This panel is the lower half of a hinged door in front of a band knife's rising run.

Measured from its lower inner corner, on the door's front face:
- The inner edge is upright and 518 mm high. Beyond it people load foam, so the side must be closed back to a fixed plate 115 mm behind the face. The shut door rests there.
- The top edge is 235 mm long and is welded to the door's upper panel.
- The bottom edge is 364.5 mm long, with another door 2 mm below.
- The outer edge slopes between them. Two hinge leaves are welded to it, on an axis 20.5 mm behind the face. A fixed wall closes the side behind that.
- The band runs 75 mm behind the face and passes out at top and bottom.
- 40 a year.

The panel is a shallow tray with one deep side, laser-cut from 1.5 mm DC01 and bent, and powder-coated once the door is welded. Thin sheet keeps the door light, and the bent edges keep it flat.

The inner edge has a flange of the full 115 mm, which closes the side toward people and lands on the fixed plate when the door is shut.

The other three edges have lips of only 20 mm. At top and bottom this leaves 55 mm between lip and band, so the band passes freely. The upper lip gives the weld to the next panel a seat, and the sloping lip takes the hinge leaves and ends just in front of the fixed wall.

At the lower outer corner the edges meet at 76°. The bottom lip stops 45 mm short there, because the brake's punch needs room to enter an acute corner.

The part in CadQuery (millimetres):

```python
"""Right sloping guard, seen from behind: x runs toward the inner edge, y up, and z back from the front face.
The lower inner corner lies at (-1715, 1397, 0)."""

import math
import cadquery as cq

SHEET = 1.5
FRAME_FRONT = 1100
PLATE_T = 10
PLATE_FRONT = FRAME_FRONT - PLATE_T
GUARD_FRONT = 975
GUARD_LIP = 20
SEAM = 2
HOOD_TOP = 2435
HOOD_LOW = 1915
HOOD_OUT = 1820
GUARD_SLOPE = 0.25
GUARD_IN = 1715
GRINDER_TOP = 1395


def slope_x(z):
    """The sloping outside of the guards at this height."""
    return HOOD_OUT + GUARD_SLOPE * (HOOD_TOP - z)


def flange(a, b, depth, t=SHEET, short=0):
    """A flange toward +z along the flat's edge from a to b, clockwise. The inside radius is t.
    It may end short, to let the brake's punch into an acute corner."""
    a, b = cq.Vector(*a), cq.Vector(*b)
    along = (b - a).normalized()
    out = cq.Vector(0, 0, 1).cross(along)
    c = math.sqrt(0.5)
    return (
        cq.Workplane(cq.Plane(origin=a, xDir=out, normal=along))
        .moveTo(0, 0)
        .threePointArc((2 * t * c, 2 * t * (1 - c)), (2 * t, 2 * t))
        .lineTo(2 * t, depth)
        .lineTo(t, depth)
        .lineTo(t, 2 * t)
        .threePointArc((t * c, 2 * t - t * c), (0, t))
        .close()
        .extrude((b - a).Length - short)
    )


# The flat of the sheet ends where the bends begin
bend = 2 * SHEET
slope_bend = bend * math.hypot(1, GUARD_SLOPE)
low = GRINDER_TOP + SEAM + bend
high = HOOD_LOW - bend
flat = [
    (-GUARD_IN - bend, low),
    (-slope_x(low) + slope_bend, low),
    (-slope_x(high) + slope_bend, high),
    (-GUARD_IN - bend, high),
]

# The inner flange reaches the fixed plate, the others are lips
deep = PLATE_FRONT - GUARD_FRONT

result = (
    cq.Workplane("XY")
    .polyline(flat)
    .close()
    .extrude(SHEET)
    .union(flange(flat[0], flat[1], GUARD_LIP, short=45))
    .union(flange(flat[1], flat[2], GUARD_LIP))
    .union(flange(flat[2], flat[3], GUARD_LIP))
    .union(flange(flat[3], flat[0], deep))
)
```
